Each front wheel of our pool robot turns on a plastic sleeve over a fixed stub, and something has to stop it sliding off the end. That is this part's job.

Measure outward from the stub's end face, which has a pilot hole for one 4.2 × 16 screw. The sleeve ends at 7.8 mm, with a bore of about 20.5 mm there, slightly wider further in. The wheel's acetal hub ends at 7.5 mm; its hole is 25.7 mm across and its face is flat out to 45 mm. Behind the hub, 0.3 mm away, is a flange on the sleeve's inner end. A cap that turns with the wheel closes the space at 12.9 mm. The wheel must keep turning freely at 30 rpm. A sideways skid out of the water pushes outward with up to 43 N. It runs wet and gritty, and 100,000 are needed each year.

The stub ends below the hub's face, so a flat washer would rest on the sleeve alone, and the screw would slacken as that plastic creeps. This is a cup instead. Its floor stands on the stub, its wall passes inside the sleeve, and a flange spreads over the hub.

The flange's underside is at 7.8 mm, level with the sleeve's end, which leaves 0.3 mm in front of the hub however hard the screw is driven. With the 0.3 mm behind it, the wheel has 0.6 mm of end play. At 33 mm across it overlaps the hub by about 3.6 mm all round, ample for 43 N.

The wall is at most 20.2 mm across, to enter the sleeve. The screw's head sinks into the pocket, and the flange ends at 10.3 mm, 2.6 mm short of the cap. Floor, wall and flange are all about 2.5 mm, so the moulding cools evenly.

Acetal slides wet and hardly swells. Acetal on acetal isn't the best wearing pair, but the speed and side load are low.

The model, in build123d:

```python
"""Wheel disc. Keeps the front wheel on its bushing."""

from build123d import *

LARGE = (4.2, 3.3, 4.7, 8.6)
PANEL_X = 157
WHEEL_X = 158.5
WHEEL_WEB = (26, 29)
STUB_LENGTH = 23
PLAY = 0.3
DISC_DEPTH = WHEEL_X + WHEEL_WEB[1] + PLAY - PANEL_X - STUB_LENGTH

with BuildPart() as disc:
    with BuildSketch(Plane.XZ):
        Polygon((LARGE[2] / 2, 0), (9.9, 0), (10.1, DISC_DEPTH), (16.5, DISC_DEPTH), (16.5, DISC_DEPTH + 2.5), (7.8, DISC_DEPTH + 2.5), (7.5, 2.5),
                (LARGE[2] / 2, 2.5), align=None)
    revolve(axis=Axis.Z)

result = disc.part
```
